Four of these bars form the crossed legs under a folding chair's seat, which makes 80,000 a year. Along the bar from the axis of the lower rail, a round tube of 25 mm, there is a 6 mm pivot rivet at 329 mm where two bars cross, a 6 mm rivet for a link at 472 mm, and the axis of the upper rail, 27.3 mm round, at 598 mm. Both rails are aluminium and lie square to the bar, rigidly fixed to it; the open chair holds the bar at 38° to the floor in rain and salt air, and the static test bends it by about 235 Nm at the crossing, in the plane of the cross.

Bending at the crossing settles the section. Flat tube of 30 x 18 x 2.5 mm, with its 30 mm side in the plane of the cross, has a section modulus of about 1,460 mm³ at the rivet hole. The stress is 235,000 / 1,460 = 161 MPa, and 6061-T6 bears 240 there. The hole sits on the neutral axis, where it costs almost nothing.

The ends are welded to the rails, so each is notched to fit round its tube: 25 mm below and 27.5 mm above, the nearest hole saw to 27.3. The tube stops 4 mm short of each rail's axis.

Notches and 6.4 mm rivet holes are cut in one clamping, which keeps the pivots in line with the rails. A 4 mm hole in the underside, 30 mm from the lower rail's axis, lets water out. The rivet holes, still open then, vent the bar for welding.

CAD program (FreeCAD, mm):

```python
"""Diagonal, along X from the lower rail's axis; its underside faces +Y."""

import FreeCAD as App
import Part
from FreeCAD import Vector

DRAIN_D, DRAIN_AT = 4, 30  # drain in the underside
BAR_W, BAR_T, BAR_R = 30, 18, 3
BAR_CENTRE, BAR_LINK, BAR_SEAT = 329, 472, 598  # along a diagonal, from the lower rail's axis
BAR_SETBACK = 4  # the notched ends stop short of the rails' axes
LOWER_D = 25
NOTCH_D = 27.5  # the nearest hole saw
BAR_WALL = 2.5
RIVET_HOLE = 6.4


def rounded_bar(w, d, r):
    bar = Part.makeBox(BAR_SEAT - 2 * BAR_SETBACK, w, d, Vector(BAR_SETBACK, -w / 2, -d / 2))
    along_x = [e for e in bar.Edges if abs(e.tangentAt(e.FirstParameter).x) > 0.9]
    return bar.makeFillet(r, along_x)


bar = rounded_bar(BAR_W, BAR_T, BAR_R).cut(
    rounded_bar(BAR_W - 2 * BAR_WALL, BAR_T - 2 * BAR_WALL, BAR_R - BAR_WALL)
)
for x, d in (0, LOWER_D), (BAR_CENTRE, RIVET_HOLE), (BAR_LINK, RIVET_HOLE), (BAR_SEAT, NOTCH_D):
    hole = Part.makeCylinder(d / 2, 2 * BAR_T, Vector(x, 0, -BAR_T))
    hole.rotate(Vector(x, 0, 0), Vector(0, 0, 1), 90)  # keeps the seam out of the notches
    bar = bar.cut(hole)
bar = bar.cut(Part.makeCylinder(DRAIN_D / 2, BAR_W, Vector(DRAIN_AT, 0, 0), Vector(0, 1, 0)))

result = bar
Part.show(result)
```
